Inside a wafer pod, this part carries the right-hand edges of 26 wafers, 300 mm across, 0.775 mm thick and 128 g each, at a pitch of 10 mm, until the closing door lifts them 1.8 mm off it. Measure from the wafers' axis and the lowest wafer's underside. A robot needs 125 mm free beside the axis; the slot's bottom lies 150.5 to 151.75 mm out. The shell's side wall is 164 mm out near the front and 156 mm at the rear. Its floor is 18 mm below the datum and its roof 263 mm above; at both, a rail blocks inward movement up to 151.3 mm out. At the rear, 84 mm behind the axis, two sockets 1.5 mm deep lie 151 mm out, 22.5 mm up (10.2 mm across) and 222.5 mm up (10.8 mm across), each with a 5 mm hole to the outside for a 4.2 x 13 mm tapping screw. Round each hole, a 5 x 1.5 mm O-ring lies in a recess in the socket's bottom, 8.2 mm across and 1.15 mm deep. Only wafer edges may be touched, charge must drain to the shell, and wash water must run off. The hoist's jerks come with the door shut, but allow for double the weight all the same. 20,000 a year.

Half of 26 wafers is 16 N, 33 N when doubled, so cleanliness and pitch matter more than strength. Carbon-filled PEEK resists wear and drains charge. One moulding holds all 26 shelves, so the pitch comes from the tool.

The shelves stand on a 3 mm frame whose inner face is 151.5 mm out. Two windows of 34 x 246 mm let water through. Shelf tips end 128 mm out, 3 mm clear of the robot's room. Each shelf is 2.2 mm thick at its root and tapers for the mould. The wafer lies on two beads, 55 mm before and behind the axis, whose tops fall 1 degree inward so that they meet only its edge. A low ridge in front keeps it from walking out.

Two 10 mm bosses enter the sockets. The lower one locates, and the upper socket's play takes up shrinkage. Their 12 mm deep screw holes are blind and their flat ends press on the O-rings, so nothing opens into the wafers' space. The frame's front stands on the floor behind the rails, with 1.5 mm free at the roof.

CAD program (build123d, mm):

```python
"""Right wafer support."""

from functools import cache
from math import radians, sqrt, tan
from build123d import *

DRAFT = 0.6
SIDES = (1, -1)
CUT = Mode.SUBTRACT
STANDING = (Align.CENTER, Align.CENTER, Align.MIN)
DATUM = -2  # SEMI E57: plane at the feet of the load port's pins, 44 below the lowest wafer
MID = DATUM + 166.5  # SEMI E62: height of the door's centre
FACE = -166  # SEMI E62: plane of the door's face
WAFER_D = 300
SLOTS = 26
PITCH = 10
WAFER_Z = [DATUM + 44 + PITCH * k for k in range(SLOTS)]
WALL = 3.5
HALF_W = 172
HALF_H = 146
SIDE_TAPER = 3
ROOF_TAPER = 1
SHOULDER = 24
SUPPORT_BOSS = (151, 84)
SUPPORT_BOSS_D = 10
SUPPORT_BOLTS = [(i * SUPPORT_BOSS[0], j * 100) for i in SIDES for j in SIDES]
LARGE_SCREW = (4.2, 13, 8, 3.5)
PILOT = 0.8
SLOT_R, SHELF_TIP, SHELF_R, SHELF_FRONT, SHELF_T, BEAD_Y = 151.5, 128, 138, -65, 2.2, 55
SUPPORT_T, SUPPORT_H, SUPPORT_WINDOW, TAB_END, TAB_PLAY, FRONT_STOP = 3, 266, (28, 34, 246), -40, 1.5, (138, -63)  # window: place, width, height


def lean(height, angle=DRAFT):
    return height * tan(radians(angle))


def side(y):
    """Half width of the shell outside, at y."""
    return HALF_W - lean(y - FACE - SHOULDER, SIDE_TAPER)


def roof(y):
    """Half height of the shell outside, at y."""
    return HALF_H - lean(y - FACE - SHOULDER, ROOF_TAPER)


OUTWARD = Rot(-90, 0, 0)  # turns z to y


def peg(d, z0, z1, mode=Mode.ADD, draft=DRAFT):
    """A round boss or cored hole, d across at z0, that narrows toward z1."""
    h = abs(z1 - z0)
    with Locations(Pos(0, 0, z0) * Rot(180 * (z1 < z0), 0, 0)):
        Cone(d / 2, d / 2 - lean(h, draft), h, align=STANDING, mode=mode)


def block(length, width, z0, z1, mode=Mode.ADD, draft=DRAFT, ramp=0):
    """A pad or pocket of that size at z0, that narrows toward z1; a ramp bevels its +x end."""
    h = abs(z1 - z0)
    e = lean(h, draft)
    with Locations((0, 0, z0)):
        Wedge(length, h, width, e, e, length - e - ramp, width - e, (90 if z1 > z0 else -90, 0, 0), (Align.CENTER, Align.MIN, Align.CENTER), mode)


def shelf():
    """One shelf, drawn so that a wafer lies on its two beads at z = 0. A ridge in front keeps the wafer from walking out."""
    rise, (stop_x, stop_y) = 0.5, FRONT_STOP
    drop = lean(SLOT_R - sqrt((WAFER_D / 2) ** 2 - (BEAD_Y - 1.5) ** 2), 1)
    with BuildPart() as ledge:
        with Locations(Plane.YZ):
            with Locations((0, drop - rise - SHELF_T / 2)):
                block(-2 * SHELF_FRONT, SHELF_T, SLOT_R, SHELF_TIP, draft=1)
            with Locations(*[(s * BEAD_Y, drop - 1) for s in SIDES]):
                block(3, 2, SLOT_R, SHELF_TIP, draft=1)
            with Locations((stop_y, -0.3)):
                block(2, 2.4, SLOT_R, stop_x, draft=1)
        Cylinder(SHELF_R, PITCH, mode=CUT)
    return ledge.part


@cache
def make_support():
    """SEMI E1.9 wafer slots: 26 shelves on a ladder frame, open for the wash water.

    The origin lies on the wafers' axis, 122.5 above the lowest wafer's underside; x runs outward, y to the rear.
    """
    (at, width, height), back, end = SUPPORT_WINDOW, SLOT_R + SUPPORT_T, SUPPORT_BOSS[1]
    floor = lambda y: WALL - roof(y)
    with BuildPart() as support:
        with BuildSketch(Plane.YZ.offset(SLOT_R)):  # its front stands on the floor, behind a rail in floor and roof
            Polygon((SHELF_FRONT, floor(SHELF_FRONT)), (TAB_END, floor(TAB_END)), (TAB_END, -SUPPORT_H / 2), (end - 4, -SUPPORT_H / 2), (end - 4, SUPPORT_H / 2),
                    (TAB_END, SUPPORT_H / 2), *[(y, -floor(y) - TAB_PLAY) for y in (TAB_END, SHELF_FRONT)], align=None)
            with GridLocations(2 * at, 0, 2, 1):
                RectangleRounded(width, height, 4, mode=CUT)
        extrude(amount=SUPPORT_T)
        with Locations(Plane.YZ), Locations(*[(SHELF_FRONT + 3, s * (SUPPORT_H / 2 - 12)) for s in SIDES]):  # spacers to the side wall
            block(2.4, 16, back - 1, side(SHELF_FRONT + 4) - WALL - 0.3)
        with Locations(*[Pos(x, 0, z) * OUTWARD for x, z in SUPPORT_BOLTS[:2]]):
            with Locations((0, 0, end - 15)):
                Cylinder(SUPPORT_BOSS_D / 2, 15, align=STANDING)
            peg(PILOT * LARGE_SCREW[0] + 0.1, end, end - 12, CUT)
        with Locations(*[(0, 0, z - MID) for z in WAFER_Z]):
            add(shelf())
    return support.part


result = make_support()
```
